This bracket carries a drill press's table and slides on its 59.95 mm column. Heights are from its underside, distances from the column's axis.

- Front: the table's lug bears on a vertical 58 mm disc at 55 mm, 42 mm up, held by a central M12 bolt. A tilt scale 10 mm wide is riveted over the rim with two 2 mm drive rivets, 55° each side of the top.
- Right: a rack 16 mm wide reaches out to 38.5 mm. The lift gear, 28.6 mm across and 16 mm wide, sits on a crosswise 9 mm axle at 49.8 mm, 30.5 mm up. Above it, 52.5 mm up, lies a radial worm, 21.4 mm across. Its 10 mm shaft runs from a shoulder at 62 mm to the crank's hub at 74 mm.
- Rear: an M10 hand bolt, worked from the left, locks the bracket.

Travel is 240 mm between stops 311 mm apart. Load: 1,150 N down, 156 mm in front. Chips, oil; 10,000 yearly.

One piece has to be slide, clamp, gearbox and tilt joint. Grey iron, sand cast on a core, gives the bore and the gear room together. Boring, drilling, slitting and broaching finish it.

The stops leave 311 - 240 = 71 mm of height, and I use all of it. The load presses the bore's two ends on the column with about 1,150 x 156 / 71 = 2.5 kN each, which helps the clamp to grip. The wall is 8 mm. A 2 mm slit runs down the rear between two ears. The M10 bolt passes freely through the left ear, and the right one is tapped over 13 mm.

The rack's groove is 16.4 mm wide, so the rack follows when the table swings. The gear case holds the axle over about 10 mm on each side of the gear and gives the worm shaft 12 mm of bearing.

On the tilt disc the load stands 101 mm out and tips the table about the lower edge. That pulls the bolt with 1,150 x 101 / 29 = 4.0 kN, which M12 carries easily.

The part in CadQuery (millimetres):

```python
"""Table bracket."""

import math
import cadquery as cq

WALL = 5
DRAFT = 2
CAST_R = 2.5
BLEND = 2
LEAST_DRAFT = 1  # of deep walls that show
CLEAR = {3: 3.4, 4: 4.5, 5: 5.5, 6: 6.6, 8: 9, 10: 11, 12: 12.5}
MODULE = 1.5
COLUMN_D = 60
RACK_W = 16
RACK_T = 8.5
RACK_WAY = (RACK_W + 0.4, COLUMN_D / 2 + RACK_T + 0.5)  # in the bracket: width, and floor from the column's axis
BRACKET_D = 76
BRACKET_H = 71
GEARBOX_W, GEARBOX_OUT, GEARBOX_H, GEARBOX_EDGE = 38, 70, (6, 68.5), 1.2
GEARBOX_ROOM, GEAR_ROOM, WORM_ROOM = 62, (1.5, 0.7), 1.1  # depth from the column's axis; room round and beside the teeth
CHANNEL_W, CHANNEL_H, CHANNEL_OUT, WORM_BOSS_D, WORM_BOSS_OUT = 28, 70, 45, 25, 74
LIFT_TEETH, LIFT_HELIX, LIFT_GEAR_W, LIFT_GEAR_H, AXLE_D = 17, 4.7, 16, 30.5, 9  # teeth
LIFT_PITCH = math.pi * MODULE / math.cos(math.radians(LIFT_HELIX))
LIFT_R = LIFT_TEETH * LIFT_PITCH / (2 * math.pi)
LIFT_GEAR_OUT = COLUMN_D / 2 + RACK_T - MODULE + LIFT_R
WORM_H = 52.5
WORM_D = 18.4
WORM_SHAFT = 10
EAR_X, EAR_H, EAR_D, EAR_W, SLIT = 47, 59.5, 22, 28, 2
EAR_SEAT_D, EAR_SEAT_Y = 17, 12.5  # the spot face under the lock bolt
TILT_H = 42
TILT_FACE = 55
TILT_BOSS_D = 58
SCALE_IN = 1
SCALE_W = 10
SCALE_RIVET = 55
DRIVE_RIVET = (2, 2.02, 5)  # ISO 8746: hole, shank with its grooves pressed shut, length


def cylinder(plane, origin, d, length):
    return cq.Workplane(plane, origin=origin).circle(d / 2).extrude(length)


def pad(out, middle, width, height, edge):
    """A rounded rectangle, extruded with draft from its front to the column's axis, with a rounded front edge."""
    outline = cq.Sketch().rect(height, width).vertices().fillet(CAST_R)
    return (
        cq.Workplane("ZX", origin=(0, -out, middle))
        .placeSketch(outline)
        .extrude(out, taper=-LEAST_DRAFT)
        .faces("<Y")
        .edges()
        .fillet(edge)
    )


def is_collar_root(edge):
    """Whether a case, boss or ear meets the round collar along this edge."""
    p = edge.positionAt(0.5)
    on_collar = abs(math.hypot(p.x, p.y) - BRACKET_D / 2) < 0.02
    on_seam = p.x > 0 and abs(p.y) < 0.01
    return on_collar and not on_seam and -WALL < p.z < BRACKET_H + WALL


def bracket_casting():
    """Split collar with gear case, clamp ears and tilt boss, parted on y = 0. Origin: the column's axis, on its underside."""
    case = pad(GEARBOX_OUT, sum(GEARBOX_H) / 2, GEARBOX_W, GEARBOX_H[1] - GEARBOX_H[0], GEARBOX_EDGE)
    tilt_boss = cylinder("YZ", (-TILT_FACE, 0, TILT_H), TILT_BOSS_D, TILT_FACE)
    ears = (
        cq.Workplane("XZ", origin=(EAR_X / 2, 0, EAR_H))
        .slot2D(EAR_X + EAR_D, EAR_D)
        .extrude(EAR_W / 2, taper=1)
        .mirror("XZ", union=True)
    )
    body = (
        cylinder("XY", (0, 0, -2 * WALL), BRACKET_D, BRACKET_H + 4 * WALL)
        .union(case)
        .union(tilt_boss)
        .union(ears)
    )
    body = body.edges().filter(is_collar_root).fillet(CAST_R)

    channel = pad(CHANNEL_OUT, BRACKET_H / 2, CHANNEL_W, CHANNEL_H, BLEND)
    body = (
        body.union(channel)
        .edges(cq.selectors.NearestToPointSelector((0, -CHANNEL_OUT, GEARBOX_H[0])))
        .fillet(BLEND)
    )

    worm_boss = (
        cq.Workplane("XZ", origin=(0, -GEARBOX_OUT, WORM_H))
        .circle(WORM_BOSS_D / 2)
        .extrude(WORM_BOSS_OUT - GEARBOX_OUT, taper=DRAFT)
    )
    body = (
        body.union(worm_boss)
        .edges("%CIRCLE")
        .filter(lambda e: abs(e.radius() - WORM_BOSS_D / 2) < 0.01)
        .fillet(BLEND)
    )
    ends = cq.Workplane("XY").box(2 * BRACKET_D, 2 * (BRACKET_D + 2), BRACKET_H, centered=(True, True, False))
    return body.intersect(ends)


def gear_room():
    """Room for lift gear and worm, open to the bracket's bore"""
    d = 2 * (LIFT_R + MODULE + GEAR_ROOM[0])
    room = (
        cq.Workplane("YZ", origin=(0, -LIFT_GEAR_OUT / 2, LIFT_GEAR_H))
        .slot2D(LIFT_GEAR_OUT + d, d)
        .extrude(LIFT_GEAR_W / 2 + GEAR_ROOM[1], taper=DRAFT)
        .faces(">X")
        .edges()
        .fillet(BLEND)
        .mirror("YZ", union=True)
    )
    worm = (
        cylinder("XZ", (0, 0, WORM_H), WORM_D + 2 * (MODULE + WORM_ROOM), GEARBOX_ROOM)
        .faces("<Y")
        .edges()
        .fillet(BLEND)
    )
    return room.union(worm)


def scale_rivet_holes():
    """Mouth and outward direction of each."""
    angle = math.radians(SCALE_RIVET)
    ways = [cq.Vector(0, side * math.sin(angle), math.cos(angle)) for side in (-1, 1)]
    return [(cq.Vector(SCALE_IN + SCALE_W / 2 - TILT_FACE, 0, TILT_H) + out * (TILT_BOSS_D / 2), out) for out in ways]


bracket = (
    bracket_casting()
    .cut(gear_room())
    .cut(cylinder("XY", (0, 0, 0), COLUMN_D, BRACKET_H))
    .cut(
        cq.Workplane("XY", origin=(0, -RACK_WAY[1] / 2, 0))
        .rect(RACK_WAY[0], RACK_WAY[1])
        .extrude(BRACKET_H)
    )
    .cut(cylinder("XZ", (0, 0, WORM_H), WORM_SHAFT, WORM_BOSS_OUT))
    .cut(cylinder("YZ", (-GEARBOX_W, -LIFT_GEAR_OUT, LIFT_GEAR_H), AXLE_D, 2 * GEARBOX_W))
    .cut(cylinder("YZ", (0, 0, TILT_H), 12, -TILT_FACE))
)
for mouth, out in scale_rivet_holes():
    bracket = bracket.cut(
        cq.Workplane(cq.Plane(mouth, (1, 0, 0), out)).circle(DRIVE_RIVET[0] / 2).extrude(-(DRIVE_RIVET[2] + 1))
    )
bracket = (
    bracket.cut(cylinder("XZ", (EAR_X, 0, EAR_H), 10, EAR_W))
    .cut(cylinder("XZ", (EAR_X, 0, EAR_H), CLEAR[10], -EAR_W))
    .cut(cylinder("XZ", (EAR_X, EAR_SEAT_Y, EAR_H), EAR_SEAT_D, -EAR_W))
    .cut(cq.Workplane("XY").box(EAR_X + EAR_D, SLIT, BRACKET_H, centered=(False, True, False)))
)

result = bracket
```
